Hang a 250 g brushless motor, 42 mm square, in the window of a shaker's cast drive base, so that its belt can be tensioned by moving it 1.5 mm either way along y. Taking the motor's axis and its front face as zero, the face has a spigot 22 mm across and 2 mm high and M3 threads, 6 mm deep, at (±15.5, ±15.5); level with it, the base offers two posts, 14 mm across with M4 threads, at (±36, 0), and the motor's pulley begins 4 mm above. The driven pulley lies 48 mm away along y, the belt's path is 212 mm long, over which a 3 mm round polyurethane belt of 85 Shore A is stretched 6%, the motor gives 15 W at 3,200 rpm, and the yearly need is 2,000.

Motor face and post tops are level, so one flat plate can lie across both and needs no bend. It is laser cut from 3 mm mild steel and zinc plated.

The thickness has to fit between two neighbours: it covers the 2 mm spigot and still leaves 1 mm under the pulley. At 88 x 44 mm the plate covers both posts and the motor's width.

A 22.5 mm hole centres the motor by its spigot, and four 3.4 mm holes take its screws. An M3 x 8 screw then enters 5 of the 6 mm of thread.

The two holes over the posts are slots along y, 4.5 mm wide with 3 mm between their end centres. They give the 1.5 mm of travel each way. That changes the belt's path by 2 x 1.5 x 0.97 = 2.9 mm, or 1.4% of its length, enough to trim the tension. The torque to hold is only 15 / 335 = 0.045 N m, or 0.6 N at each screw. The belt pulls harder, and along the slots: with a modulus of about 25 N/mm2 and 6% stretch, each strand of 7.1 mm2 carries 11 N, so the two pull with 2 x 11 x 0.97 = 21 N. An M4 screw tightened to 1 N m clamps with 1 / (0.2 x 0.004) = 1,250 N, and at a friction of 0.15 a pair holds 375 N, so two screws are enough.

The model, in FreeCAD:

```python
"""Motor plate."""

import FreeCAD as App
import Part
from FreeCAD import Vector

MOTOR_SPIGOT = 22
MOTOR_SCREWS = [(x, y) for y in (-15.5, 15.5) for x in (-15.5, 15.5)]
MOTOR_PLATE = (88, 44, 3)
MOTOR_POSTS = [(-36, 0), (36, 0)]


def slot(x, y, separation, width, height):
    """An upright slot along y, centred on (x, y)."""
    r = width / 2
    h = separation / 2
    a = Vector(x + r, y - h, 0)
    b = Vector(x + r, y + h, 0)
    c = Vector(x - r, y + h, 0)
    d = Vector(x - r, y - h, 0)
    wire = Part.Wire([
        Part.LineSegment(a, b).toShape(),
        Part.Arc(b, Vector(x, y + h + r, 0), c).toShape(),
        Part.LineSegment(c, d).toShape(),
        Part.Arc(d, Vector(x, y - h - r, 0), a).toShape(),
    ])
    return Part.Face(wire).extrude(Vector(0, 0, height))


length, width, thickness = MOTOR_PLATE
plate = Part.makeBox(length, width, thickness, Vector(-length / 2, -width / 2, 0))
corners = [e for e in plate.Edges if e.BoundBox.ZLength > thickness / 2]
plate = plate.makeFillet(4, corners)

holes = [Part.makeCylinder(MOTOR_SPIGOT / 2 + 0.25, thickness)]
for x, y in MOTOR_SCREWS:
    holes.append(Part.makeCylinder(1.7, thickness, Vector(x, y, 0)))
for x, y in MOTOR_POSTS:  # slots set the belt's stretch
    holes.append(slot(x, y, 3, 4.5, thickness))
plate = plate.cut(holes)

result = plate
Part.show(result)
```
